Standing on a pool cleaner's turning nozzle, this piece senses travel: drag at 0.16 m/s must lay it back 55° and hook it under a catch, and in still water it must rise by itself and let go by 14°. It turns on a horizontal stub from 39.7 to 79.5 mm off the nozzle's axis, which tapers by 0.6° a side from 13 mm across at its root to 12.2 mm at its end, with a key out to 9.5 mm radius over 28° that ends at 76 mm and thickens toward the root by the same taper, and a 15 mm retaining head beyond; the catch is a deck edge 14.3 mm below the stub's axis, in a window between about 87 and 102 mm out, and hose fittings fill the space within 35 mm of the nozzle's axis. Its far end may be knocked with 30 N against the upright stop, in chlorinated water, 50,000 a year.

It must float, so I mould it in PP, which is lighter than water, and form a pocket near the tip that a lid will seal with air in it. The paddle is 62 mm wide and reaches 125 mm above the axle. Upright at 0.16 m/s it feels up to ½ × 1,000 × 0.16² × 1.2 × 0.0078 = 0.12 N, or 7 N mm.

A knock of 30 N bends its root with about 3,450 N mm. The 2.5 mm plate alone would see 53 MPa and fail; four ribs on its back, up to 12 mm deep, bring that to about 11.

A closed keyway in the barrel spans 83°, so the 28° key allows 55° of tilt. The claw stands at 95 mm. Its face spirals out from the axle, so the catch's push passes the axle by 11 mm and helps to open the hook against friction. A notch leaves room for the retaining head. One slide forms bore and keyway, another the claw's throat.

CAD program (build123d, mm):

```python
"""Flap. Its axle is the x axis; drag lays it back toward +y."""

import math
from build123d import *

WALL = 2.5
DRAFT = 0.6
PLAY = 0.2  # a side, between mouldings that run
DECK = 91
CATCH_LIP = 0.8  # the catch is a window, and the claw hooks under this edge of the deck
RIB_T = 1.6
FLAP_Z = 104.5
STUB_D = 13
PIN_HEAD = (15, 3.5)
KEY_R, KEY_ARC, KEY_END, FLAP_TILT = 9.5, (104, 132), 76, 55  # the key on the stub that stops the flap both ways
KEYWAY_R = 12  # outside of the barrel's closed back
BARREL_D, BARREL = 18, (40, 79.2)
PADDLE, PADDLE_TOP, PADDLE_R = (40, 102), 125, 10
GAP, TAB_DROP = (88.5, 10.5), 4.5  # the notch for the pin's head: outer edge, height
CLAW_X, CLAW_T, CLAW_TIP = 95, 3, 1.6
CLAW_REACH, CLAW_RELEASE = 9.5, 14  # how far the catch lies behind the axle at full tilt; the tilt at which the claw lets go
CLAW_ARM = 11  # the catch's force passes the axle by this much, which offsets the friction that it causes at the lip and in the barrel
CLAW_BACK = ((24.5, 1), (21, 12), (9, 20))  # y, z
FLAP_RIBS, FLAP_RIB_PITCH = 4, 11  # on its back, for a knock of 30 N at the tip
FLAP_RIB = ((9, -7.5), (21, 9), (21, 60), (12.2, 109), (9, 109))  # y, z: from the barrel up to the float
FLOAT, FLOAT_R, FLOAT_Z, FLOAT_WALL = (52, 8, 3.5), 3.5, 112.5, 1.6


def slope(length, draft=DRAFT):
    return abs(length) * math.tan(math.radians(draft))


class Post(BasePartObject):
    """A round boss or cored hole on the z axis: d across at z0, narrowing by its draft toward z1."""

    def __init__(self, d, z0, z1, draft=DRAFT, mode=Mode.ADD):
        base = Plane((0, 0, z0), x_dir=(1, 0, 0), z_dir=(0, 0, z1 - z0))
        r, length = d / 2, abs(z1 - z0)
        super().__init__(Solid.make_cone(r, r - slope(length, draft), length, base) if draft else Solid.make_cylinder(r, length, base), mode=mode)


class Pad(BasePartObject):
    """A rib, pad or pocket: the sketch at z0, narrowing by its draft toward z1."""

    def __init__(self, sketch, z0, z1, draft=DRAFT, mode=Mode.ADD):
        faces = [Pos(0, 0, z0) * (f if f.normal_at().Z * (z1 - z0) > 0 else -f) for f in sketch.faces()]
        way = Vector(0, 0, z1 - z0)
        super().__init__(Part([Solid.extrude_taper(f, way, draft) if draft else Solid.extrude(f, way) for f in faces]), mode=mode)


def oblong(length, width, radius=0, at=(0, 0)):
    with BuildSketch() as shape:
        RectangleRounded(length, width, radius) if radius else Rectangle(length, width)
    return Pos(*at) * shape.face()


def sector(r0, r1, a0, a1):
    with BuildSketch() as shape:
        with BuildLine():
            inner, outer = CenterArc((0, 0), r0, a0, a1 - a0), CenterArc((0, 0), r1, a0, a1 - a0)
            Line(inner @ 0, outer @ 0)
            Line(inner @ 1, outer @ 1)
        make_face()
    return shape.face()


def flap_bore():
    """The barrel's bore, with the closed keyway in which the nozzle's key limits the tilt."""
    with BuildPart() as bore:
        with Locations(Rot(0, -90, 0)):
            Post(STUB_D + 2 * PLAY, BARREL[0], BARREL[1])
            Pad(sector(STUB_D / 2 - 1, KEY_R + PLAY, KEY_ARC[0] - FLAP_TILT, KEY_ARC[1]), KEY_END + 0.7, BARREL[0], -DRAFT)
    return bore.part


FLAP_BACK = Plane((-sum(PADDLE) / 2, BARREL_D / 2, FLOAT_Z), x_dir=(1, 0, 0), z_dir=(0, 1, 0))


def fin(outline, thickness):
    """A rib or hook that stands on the flap's back at x = 0, drafted from there."""
    with BuildPart() as blade:
        with BuildSketch(Plane.YZ):
            add(outline)
        extrude(amount=thickness, both=True)
        with Locations(Plane((0, BARREL_D / 2, 0), x_dir=(1, 0, 0), z_dir=(0, 1, 0))):
            Pad(oblong(thickness, 2 * PADDLE_TOP), 0, CLAW_BACK[0][0], mode=Mode.INTERSECT)
    return blade.part


def on_lip(tilt):
    """Where the catch's lip touches the claw at that tilt, as (y, z) on the flap."""
    return Vector(CLAW_REACH + CLAW_ARM * math.radians(FLAP_TILT - tilt), DECK - CATCH_LIP - FLAP_Z).rotate(Axis.Z, tilt)


CLAW_FACE = [on_lip(tilt) for tilt in (FLAP_TILT + 7, (FLAP_TILT + CLAW_RELEASE) / 2, CLAW_RELEASE)]


def claw_outline():
    """A hook whose face spirals out from the axle: the jet's turning force can't lock it, so drag holds it and the float frees it."""
    root, tip = CLAW_FACE[0], CLAW_FACE[-1] + (CLAW_TIP, 0)
    with BuildSketch() as hook:
        with BuildLine():
            ThreePointArc(*CLAW_FACE)
            Line(CLAW_FACE[-1], tip)
            ThreePointArc(tip, *CLAW_BACK[:2])
            Polyline(*CLAW_BACK[1:], (BARREL_D / 2, root.Y), root)
        make_face()
    return hook.face()


def float_outline(inset=0):
    return oblong(FLOAT[0] - 2 * inset, FLOAT[1] - 2 * inset, FLOAT_R - inset)


r, (x0, x1) = BARREL_D / 2, PADDLE
claw, rib = fin(claw_outline(), CLAW_T), fin(Face(Wire.make_polygon(FLAP_RIB)), RIB_T)
with BuildPart() as flap:
    with BuildSketch(Plane.XZ.offset(-r)) as paddle:
        with BuildLine():
            Polyline((-x0, 0), (-x0, PADDLE_TOP), (-x1, PADDLE_TOP), (-x1, -TAB_DROP),
                     (-GAP[0], -TAB_DROP), (-GAP[0], GAP[1]), (-BARREL[1], GAP[1]), (-BARREL[1], 0), close=True)
        make_face()
        fillet(paddle.vertices().group_by(Axis.Y)[-1], PADDLE_R)
    extrude(amount=WALL)
    with BuildSketch(Plane.YZ.offset(-BARREL[0])):
        Circle(KEYWAY_R)
        Polygon((0, -r), (KEYWAY_R + 1, 0.3 - r), (KEYWAY_R + 1, r + 0.5), (0, r), align=None, mode=Mode.INTERSECT)
        Circle(r)
    extrude(amount=BARREL[0] - BARREL[1])
    with Locations((-CLAW_X, 0, 0)):
        add(claw)
    with Locations((-sum(BARREL) / 2, 0, 0)), GridLocations(FLAP_RIB_PITCH, 0, FLAP_RIBS, 1):
        add(rib)
    add(flap_bore(), mode=Mode.SUBTRACT)
    with Locations(Rot(0, -90, 0)):  # lets the pin's head pass the tab
        Post(PIN_HEAD[0] + 2 * PLAY, GAP[0] - 1, x1 + 1, 0, mode=Mode.SUBTRACT)
    with Locations(FLAP_BACK):
        Pad(float_outline(), 0, FLOAT[2], 1)
        Pad(float_outline(FLOAT_WALL), FLOAT[2], 0, 1, mode=Mode.SUBTRACT)

result = flap.part
```
